Dirt in the suction port ruins a new pump, so the port travels closed. Measures are from the port's centre, on its flat face.

- Port bore: 38.1 mm, straight for 24 mm.
- Four tapped holes, 1/2-13 UNC, at 69.9 x 35.7 mm; they must be covered too.
- The face is 94 mm long. It is 52 mm wide at the ends and bulges to 62 mm in the middle, with 7 mm corners.
- The bore must be closed all round, not just at a few points.
- It goes on and comes off by hand, without tools, and leaves nothing behind in the port.
- Oil-wet surfaces, ordinary transport.
- 3,000 a year.

One moulding does both jobs: a shallow lid over the whole face, and a ring under it that plugs the bore. LDPE gives way enough for the ring to seal against a machined bore.

The lid follows the outline of the face, 0.8 mm larger all round. With a 1.6 mm wall, its rim stands half on the face and covers the tapped holes. It is 7 mm high, which leaves an edge to grip.

The ring reaches 6 mm into the bore. Its tip is the bore's own 38.1 mm, so it starts easily, and it tapers up to 0.1 mm a side oversize at the face, where it sticks all the way round. The wall is only 0.9 mm at the tip, so it can yield. The same taper is the draft that lets it leave the mould, and nothing is undercut. How hard it pulls off is to be tested.

The part in CadQuery (millimetres):

```python
"""Inlet cap. Its rim stands on the pad, and its tapered spigot sticks all round in the bore, which it closes."""

import cadquery as cq

DRAFT = 1.5
PAD = (94, 62, 52, 7)
INLET_D = 38.1
CAP_FIT = 0.1
CAP_H, CAP_WALL, CAP_OVER = 7, 1.6, 0.8
CAP_GRIP, CAP_LIP = 6, 0.9  # the spigot's length in the inlet, and its wall at the tip


def barrel(length, width, end, corner):
    """Outline of a port boss: bulged sides, and straight ends."""
    x, y = length / 2, end / 2
    return (
        cq.Sketch()
        .segment((x, -y), (x, y))
        .arc((x, y), (0, width / 2), (-x, y))
        .segment((-x, y), (-x, -y))
        .arc((-x, -y), (0, -width / 2), (x, -y))
        .assemble()
        .vertices()
        .fillet(corner)
    )


def shell(grow, height, edge):
    """The pad's outline grown, drafted upwards and rounded at the top."""
    length, width, end, corner = PAD
    outline = barrel(length + 2 * grow, width + 2 * grow, end + 2 * grow, corner + grow)
    return (
        cq.Workplane("XY")
        .placeSketch(outline)
        .extrude(height, taper=DRAFT)
        .faces(">Z")
        .edges()
        .fillet(edge)
    )


ceiling = CAP_H - CAP_WALL
cap = shell(CAP_OVER, CAP_H, 2).cut(shell(CAP_OVER - CAP_WALL, ceiling, 0.5))

tip, root = INLET_D / 2, CAP_H - CAP_WALL / 2
rise = CAP_FIT * (root + CAP_GRIP) / CAP_GRIP
half = (
    cq.Sketch()
    .polygon(
        [
            (tip + rise, root),
            (tip - CAP_LIP - rise, root),
            (tip - CAP_LIP, -CAP_GRIP),
            (tip, -CAP_GRIP),
            (tip + rise, root),
        ]
    )
    .vertices(cq.selectors.NearestToPointSelector((tip, -CAP_GRIP, 0)))
    .fillet(0.4)
)
spigot = cq.Workplane("XZ").placeSketch(half).revolve(360, (0, 0, 0), (0, 1, 0))

# both sides of the spigot's root, where it meets the ceiling
reach = tip + 1
result = (
    cap.union(spigot)
    .edges(
        cq.selectors.BoxSelector(
            (-reach, -reach, ceiling - 0.1), (reach, reach, ceiling + 0.1), boundingbox=True
        )
    )
    .fillet(0.5)
)
```
